The lower body of an outdoor patrol robot keeps water off batteries and wiring. It hangs under the frame and carries no battery weight. We make 40 a year, with little money for tools.

Datum: ground under the rear axle, x right, y forward, z up, in mm.
- Frame bars stand on its floor at y 360, 470 and 630; their underside is z 208.5
- Sleeves Ø20 at (±60, 360), (±180, 360), (±180, 470); Ø12 at (±180, 630)
- Charging pillars Ø12 at (±38, 505) and (±38, 595)
- Lamps: M5 at (±274, 360) and (±274, 630), Ø10 stem at (±274, 420)
- Upper shell laps its rim from z 462
- Front axle, steered tyres from x 252, centred y 920: the bay between them stays open below
- Rear dampers pass at (±90, 191); rubber boots, sealed to the outside of the rear wall, close the openings round them
- Two frame plates, outer faces at x ±62, leave through the front wall into the axle bay. Foam on the frame shuts the gaps round them, round the bay and at the open rear end; the nose closes the front end
- M25 and M16 cable sockets in the rear wall

Stay within 800 mm width and y 40 to 1145. Sun, jets, −30 to +40 °C.

A deep, open tray at this volume suits forming over a single mould. I choose ASA because it stands sunlight. The sheet starts at 4.75 mm. The floor meets the mould first and keeps 3.5 or more. But the skin has about 1.6 times the area of its opening, so it averages about 3 mm, and the deep walls come out thinner still, not the 3.5 drawn. Before the mould is ordered, agree a least wall of 2 mm with the former, who should blow the sheet up first to spread it evenly. Sides lean about 7°, and corners are rounded, so the part leaves the mould and doesn't thin sharply.

The floor lies at z 205 and the rim at z 474, which gives a 12 mm lap. Ahead of the batteries the floor rises to about z 420–447 over the axle. That front wall sweeps back toward the sides to clear the steered tyres.

A router cuts the axle bay, 238 mm wide, the frame slot and two damper openings, 60 × 42 mm seen from above and about 75 mm long on the sloping wall. Sleeve holes have 2 mm of play and pillar holes 0.5. The sleeves need that much: from 20 down to −30 °C, ASA shrinks about 0.36% more than the aluminium frame. This is 0.8 mm at the outermost sleeves. Close holes with 0.2 mm of play would give 0.1 a side, so the floor would pull on the sleeves and could crack; holes of 22 and 14 mm give 1. The sleeves stay unglued, and the foam rings under the floor cover their holes. At the lamps the floor shrinks up to 1.1 mm more than the frame, so their holes are 7.5 mm for the screws and 12.5 for the stems, which gives 1.25 a side. Six 8.2 mm holes take drain valves, spread over the bays between the bars and ahead of the last one.

The part in FreeCAD (millimetres):

```python
"""Tub."""

import math
import FreeCAD as App
import Part
from FreeCAD import Vector

FLOOR_Z = 205
UP = Vector(0, 0, 1)
PANEL_PLAY = 0.5
PORTS = {"Motor socket": "M23 6", "Axle socket": "M12 12"}
PORT_SIZES = {"M12": (16, 20, 12), "M23": (25, 30, 19)}
PORT_THREAD = {name: PORT_SIZES[plug[:3]][0] for name, plug in PORTS.items()}
BELT_Z = 462
WALL = 3.5
LAP = 12
TUB_Y = 44
PROW_Y = 1140
TUB_Z = BELT_Z + LAP
TUB_FORM = (
    [[(0, TUB_Y, 446), (255, TUB_Y, 446), (299, TUB_Y, 449), (302, TUB_Y, TUB_Z)],
     [(0, 60, 445), (262, 60, 445), (307, 57, 449), (310, 56, TUB_Z)],
     [(0, 146, 441), (284, 150, 442), (329, 151, 448), (331, 150, TUB_Z)],
     [(0, 266, 255), (318, 290, 255), (342, 325, 436), (344, 335, TUB_Z)],
     [(0, 296, FLOOR_Z), (322, 326, FLOOR_Z), (348, 380, 434), (350.5, 380, TUB_Z)],
     [(0, 560, FLOOR_Z), (352, 560, FLOOR_Z), (378, 560, 426), (380.5, 560, TUB_Z)],
     [(0, 725, FLOOR_Z), (356, 655, FLOOR_Z), (381, 668, 424), (384, 689, TUB_Z)],
     [(0, 745, 420), (332, 680, 430), (361, 748, 461), (363.5, 754, TUB_Z)],
     [(0, 880, 446), (202, 860, 447), (289, 924, 462), (291.5, 925, TUB_Z)],
     [(0, 1060, 447), (170, 1060, 447), (232, 1077, 451), (235, 1079, TUB_Z)],
     [(0, PROW_Y, 447), (125, PROW_Y, 447), (174, PROW_Y, 449), (177, PROW_Y, TUB_Z)]],
    [(0.6, 0.12), (0.5, 0.1), (0.08, 0.15), (0.25, 0.14), (0.5, 0.3), (0.18, 0.15), (0.2, 0.4), (0.5, 0.5), (0.3, 0.6)],
    [(0.5, 0.5), (0.12, 0.2), (0.15, 0.5)], 11.5)


def sin(degrees):
    return math.sin(math.radians(degrees))


def cos(degrees):
    return math.cos(math.radians(degrees))


def both(points):
    """Points and their mirror images across x = 0."""
    return [(s * p[0], *p[1:]) for p in points for s in (1, -1)]


def symmetric(half):
    """A closed outline from its right half."""
    return [*half, *((-p[0], *p[1:]) for p in half[::-1] if p[0])]


def prism(corners, bottom, top):
    """An upright prism through corners (x, y), or (x, y, radius) where they are rounded."""
    points = [Vector(c[0], c[1], bottom) for c in corners]
    solid = Part.Face(Part.makePolygon(points + points[:1])).extrude(UP * (top - bottom))
    for corner in corners:
        if len(corner) > 2:
            middle = Vector(corner[0], corner[1], (bottom + top) / 2)
            edges = [e for e in solid.Edges if e.CenterOfMass.distanceToPoint(middle) < 0.01]
            solid = solid.makeFillet(corner[2], edges)
    return solid


def rod(at, along, d, length):
    return Part.makeCylinder(d / 2, length, at, along)


def thirds(a, b):
    return [(a * 2 + b) / 3, (a + b * 2) / 3]


def blend(corners, soft, least=0.0):
    """A line through corners, each rounded over its shares (before, after) of the sides, and over least mm: the ends and thirds of its spans, as (point, direction)."""
    out, used = [(corners[0], corners[1] - corners[0])], 0
    for a, b, c, (before, after) in zip(corners, corners[1:], corners[2:], soft):
        before, after = max(before, least / (a - b).Length if least else 0), max(after, least / (c - b).Length if least else 0)
        start, end = b + (a - b) * before, b + (c - b) * after
        if used + before < 0.999:
            out += [(p, b - a) for p in (*thirds(out[-1][0], start), start)]
        out += [(start * (1 - t) ** 2 + b * (2 * t * (1 - t)) + end * t ** 2, (b - start) * (1 - t) + (end - b) * t) for t in (1 / 3, 2 / 3, 1)]
        used = after
    return out + [(p, corners[-1] - corners[-2]) for p in (*thirds(out[-1][0], corners[-1]), corners[-1])]


def run_to(line, first, last):
    """A line of spans with its two straight ends drawn to other points."""
    return [first, *thirds(first, line[3]), *line[3:-3], *thirds(line[-4], last), last]


def cut_at(line, y0, y1):
    """A line whose ends lie at y0 and y1."""
    return run_to(line, *(q + (p - q) * ((y - q.y) / (p.y - q.y)) for p, q, y in ((line[0], line[3], y0), (line[-1], line[-4], y1))))


def sections(form, inset=0.0):
    """A form's sections from rim to rim, inset under its skin. They end level with the rim."""
    rows, along, across, least = form
    rows = [[Vector(-x, y, z) for x, y, z in row[:0:-1]] + [Vector(*p) for p in row] for row in rows]
    soft = [s[::-1] for s in across[:0:-1]] + list(across)
    up = math.copysign(1, rows[1][len(across)].z - rows[1][0].z)
    rim, lines = rows[0][0].z, []
    for column in zip(*(blend(row, soft, least) for row in rows)):
        points, ways = (blend(part, along) for part in zip(*column))
        lines.append([(p - u.cross(v).normalize() * (inset * up), u) for (p, v), (u, _) in zip(points, ways)])
    cuts = [run_to([p for p, _ in row], *(p + u * ((rim - p.z) / u.z) for p, u in (row[0], row[-1]))) for row in zip(*lines)]
    return list(zip(*(cut_at(line, rows[0][0].y, rows[-1][0].y) for line in zip(*cuts))))


def poles(a, b, c, d):
    """The control points of the curve through four points."""
    return [a, (b * 18 + d * 2 - a * 5 - c * 9) / 6, (c * 18 + a * 2 - d * 5 - b * 9) / 6, d]


def bezier_edge(points):
    curve = Part.BezierCurve()
    curve.setPoles(points)
    return curve.toShape()


def bezier_face(net):
    surface = Part.BezierSurface()
    surface.increase(3, 3)
    for i, row in enumerate(net, 1):
        for j, pole in enumerate(row, 1):
            surface.setPole(i, j, pole)
    return surface.toShape()


def lofted(loops):
    """The solid through closed sections."""
    nets = [[poles(*(loop + loop[:1])[k:k + 4]) for k in range(0, len(loop), 3)] for loop in loops]
    faces = [bezier_face([poles(*line) for line in zip(*spans)]) for k in range(0, len(nets) - 1, 3) for spans in zip(*nets[k:k + 4])]
    ends = [Part.Face(Part.Wire([bezier_edge(span) for span in net])) for net in (nets[0], nets[-1])]
    return Part.Solid(Part.Shell(faces + ends))


def shell(form, wall):
    """A form as an open shell of even wall."""
    return lofted([[*a, *thirds(a[-1], b[-1]), *b[::-1], *thirds(b[0], a[0])] for a, b in zip(sections(form), sections(form, wall))])


REAR_DAMPER_X = 90
KEEL_X = 58
KEEL_T = 4
KEEL_OUT = KEEL_X + KEEL_T
BAR_Y = (360, 470, 630)
BAR_BOLT_X = (60, 180)
GLOW_X = 274
BRACKET_BOLTS, TUB_BOLTS = both([(x, BAR_Y[0]) for x in BAR_BOLT_X] + [(BAR_BOLT_X[1], BAR_Y[1])]), both([(BAR_BOLT_X[1], BAR_Y[2])])
SLEEVE_D = {"Bracket sleeve": 20, "Tub sleeve": 12}
CONTACT_X = 38
CONTACT_Y = sum(BAR_Y[1:]) / 2
CONTACT_PITCH = 90
PILLARS = both([(CONTACT_X, CONTACT_Y + s * CONTACT_PITCH / 2) for s in (-1, 1)])
PILLAR_D = SLEEVE_D["Tub sleeve"]
AXLE_WELL = symmetric([(119, 804, 12), (119, PROW_Y + 14)])
SLOT_TILT, KEEL_SLOT = 155, symmetric([(KEEL_OUT + 10, -722, 11), (KEEL_OUT + 10, -935, 11)])  # drawn in a plane turned by -155 degrees about x and cut square to it, 25 degrees off the vertical
DAMPER_WELL = (REAR_DAMPER_X, 191, 60, 42, 20)
GLOW_LEAD = (GLOW_X, 420)
TUB_WALL_LEAN = 34
DRAIN_D = 8
DRAINS = both([(110, 420), (120, 550), (120, 664)])
TUB_WALL_OUT = Vector(0, -cos(TUB_WALL_LEAN), -sin(TUB_WALL_LEAN))


def on_tub_wall(outward, downward):
    """The point and outward direction on the flat outer half of the tub's rear wall, by shares of its width and height."""
    (a, b), (c, d) = ((Vector(*row[0]), Vector(*row[1])) for row in TUB_FORM[0][2:4])
    top, low = a + (b - a) * outward, c + (d - c) * outward
    return top + (low - top) * downward, (low - top).cross((b - a) * (1 - downward) + (d - c) * downward).normalize()


TUB_PORTS = {"Motor socket": on_tub_wall(0.62, 0.7), "Axle socket": (Vector(-28, 227.3, 322), TUB_WALL_OUT)}
# The holes for sleeves and lamps are wide: the floor shrinks in frost more than the frame does.
TUB_HOLES = [(Vector(x, y, FLOOR_Z), UP, d, WALL + 1) for d, points in (
    (SLEEVE_D["Bracket sleeve"] + 2, BRACKET_BOLTS), (SLEEVE_D["Tub sleeve"] + 2, TUB_BOLTS), (PILLAR_D + PANEL_PLAY, PILLARS), (DRAIN_D + 0.2, DRAINS),
    (7.5, both([(GLOW_X, y) for y in BAR_Y[::2]])), (12.5, both([GLOW_LEAD]))) for x, y in points]
TUB_HOLES += [(at + out, out * -1, PORT_THREAD[name] + PANEL_PLAY, WALL + 3) for name, (at, out) in TUB_PORTS.items()]


def through(holes):
    """Holes through a shell, begun clear of its skin."""
    return [rod(at - along, along, d, depth + 1) for at, along, d, depth in holes]


def tub_cuts():
    cuts = [prism(AXLE_WELL, 0, 900)]
    width, length, radius = DAMPER_WELL[2:]
    for x, y in both([DAMPER_WELL[:2]]):
        corners = [(x + i * width / 2, y + j * length / 2, radius) for i, j in ((-1, -1), (1, -1), (1, 1), (-1, 1))]
        cuts.append(prism(corners, 0, 900))
    return cuts


def trimmed(form, cuts, holes):
    return shell(form, WALL).cut(cuts).cut(through(holes))


keel_slot = prism(KEEL_SLOT, -300, 300).rotated(Vector(0, 0, 0), Vector(1, 0, 0), -SLOT_TILT)

result = trimmed(TUB_FORM, tub_cuts(), TUB_HOLES).cut(keel_slot)
Part.show(result)
```
